Short clamps hold a slide's rail down on a beam, 110 of them a year. The rail's foot is 3 mm high and reaches 9.5 mm from the centreline; its web begins at 6 mm. Pairs of M4 threads, 19 mm apart, are available in the beam along a line 12.7 mm from the same centreline. A carriage passes 11 mm above the beam. In the worst case, the overhung load tries to lift the edge of the foot with about 220 N at one clamp.

A clamp that rests flat on the beam may never press on the foot. This one stands on a 2.5 mm heel at its outer edge, with 0.5 mm of relief between heel and foot. The screws therefore draw the lip down. With the heel's middle at 18.25 mm and the lip's at 8.25, the foot receives 5.55 / 10 = 55% of the screw force.

The lip overlaps the foot by 2.5 mm and stays 1 mm off the web. At 6.5 mm height, button heads still pass under the carriage. Through the holes, 220 N x 4.45 mm on a section 23.4 x 6 mm gives 7 MPa. The cleat is 32 mm long, milled from below in 6061, then faced.

The model, in CadQuery:

```python
"""Cleat."""

import cadquery as cq

CELL = 25.4
RAIL_FOOT_W = 19
RAIL_FOOT_H = 3
CLEAT_L, CLEAT_H, CLEAT_Y, CLEAT_PITCH = 32, 6.5, (7, 19.5), 19
CLEAT_HEEL, CLEAT_RELIEF = 17, 0.5  # a cleat stands on its heel, and its screws draw the lip down on the rail's foot

CLEAT_STEP = RAIL_FOOT_W / 2 + 0.1
CLEAT_PROFILE = [
    (CLEAT_Y[0], RAIL_FOOT_H),
    (CLEAT_STEP, RAIL_FOOT_H),
    (CLEAT_STEP, CLEAT_RELIEF),
    (CLEAT_HEEL, CLEAT_RELIEF),
    (CLEAT_HEEL, 0),
    (CLEAT_Y[1], 0),
    (CLEAT_Y[1], CLEAT_H),
    (CLEAT_Y[0], CLEAT_H),
]

result = (
    cq.Workplane("YZ")
    .polyline(CLEAT_PROFILE)
    .close()
    .extrude(CLEAT_L / 2, both=True)
    .faces(">Z")
    .workplane(origin=(0, CELL / 2, 0))
    .rarray(CLEAT_PITCH, 1, 2, 1)
    .hole(4.3)
)
```
